Datum: centre of the lid, x through the two handles.

- Job: close a vacuum pot whose rim is 426/414 mm across. The lid is set on by eye, up to 10 mm off centre.
- Below: a glued rubber gasket, 450/392 mm, which needs a flat face and must not be drawn inward.
- Centre: a mild steel window ring with a 211.5 mm pilot. It is 16 mm deep with a 154 mm bore, and may stiffen the lid.
- Mild steel port sockets with 18 mm spigots at (-173, 0) and (183, ±24).
- Above: a plate with matching hand slots, 24 x 86 mm at x = ±249, and M8 bolts at (±231, ±55.5).
- Load: 13.6 kN of air at full vacuum; no yield at 1.3 times that.
- At most 7 kg, as one person lifts the cover.
- 300 a year.

Air load against weight decides this plate. An 8 mm plate would weigh 7.9 kg, so I use 6 mm and let the window ring, welded in, stiffen the opening. Without it, the hole would roughly double a solid plate's 197 MPa at 1.3 times full vacuum. S355 yields at 355 MPa, and it welds well.

The outline is laser-cut: a 455 mm disc, which covers the gasket, with two lugs out to x = ±268 for the hand slots. The ring's hole is 212 mm, the socket holes 18.5 mm and the bolt holes 9 mm, all with play for fitting.

Welding warps the plate, so the underside is faced 1 mm deep afterwards, everywhere outside 391 mm. That gives the gasket a flat land, and the step left at 391 mm stands just inside the gasket's bore and keeps it from creeping in. The finished lid weighs 5.9 kg.

The model, in build123d:

```python
"""Lid."""

from math import sqrt
from build123d import *

PLATE = 5
LUG_TIP, LUG_TIP_W, LUG_W = 268, 92, 150
SLOT_X, SLOT_W, SLOT_L, SLOT_R = 249, 24, 86, 3
LID_D, LID_T = 455, 6  # faced to 5 at the edge
LUG_ROOT = sqrt(LID_D**2 - LUG_W**2) / 2
LUG = [(LUG_ROOT, -LUG_W / 2), (LUG_TIP, -LUG_TIP_W / 2), (LUG_TIP, LUG_TIP_W / 2), (LUG_ROOT, LUG_W / 2)]
TIP_R = 2
GASKET_BORE = 392
LAND_D, LAND_BORE, LAND_DEPTH = 2 * LUG_TIP + 10, GASKET_BORE - 1, LID_T - PLATE  # faced flat after welding; the step keeps the gasket from being drawn in
BOLT_HOLE = 9
LUG_BOLT_X = 231
LUG_BOLT_Y = 55.5
LUG_BOLTS = [(x, y) for x in (-LUG_BOLT_X, LUG_BOLT_X) for y in (-LUG_BOLT_Y, LUG_BOLT_Y)]
GAUGE_X, VALVE_X, VALVE_Y = -173, 183, 24
PORTS = [(GAUGE_X, 0), (VALVE_X, -VALVE_Y), (VALVE_X, VALVE_Y)]
SOCKET_HOLE = 18.5
SEAT_HOLE = 212
UP = (Align.CENTER, Align.CENTER, Align.MIN)


def ring(d, bore, height):
    with BuildPart() as part:
        Cylinder(d / 2, height, align=UP)
        if bore:
            Hole(bore / 2)
    return part.part


def corners_at(sketch, x):
    return [v for v in sketch.vertices() if abs(abs(v.X) - x) < 0.01]


with BuildPart() as lid:
    with BuildSketch() as plan:
        with PolarLocations(0, 2):
            Polygon(*LUG, align=None)
        Circle(LID_D / 2)
        fillet(corners_at(plan, LUG_TIP), TIP_R)
        with PolarLocations(SLOT_X, 2):
            RectangleRounded(SLOT_W, SLOT_L, SLOT_R, mode=Mode.SUBTRACT)
    extrude(amount=LID_T)
    Hole(SEAT_HOLE / 2)
    with Locations(*PORTS):
        Hole(SOCKET_HOLE / 2)
    with Locations(*LUG_BOLTS):
        Hole(BOLT_HOLE / 2)
    add(ring(LAND_D, LAND_BORE, LAND_DEPTH), mode=Mode.SUBTRACT)

result = lid.part
```
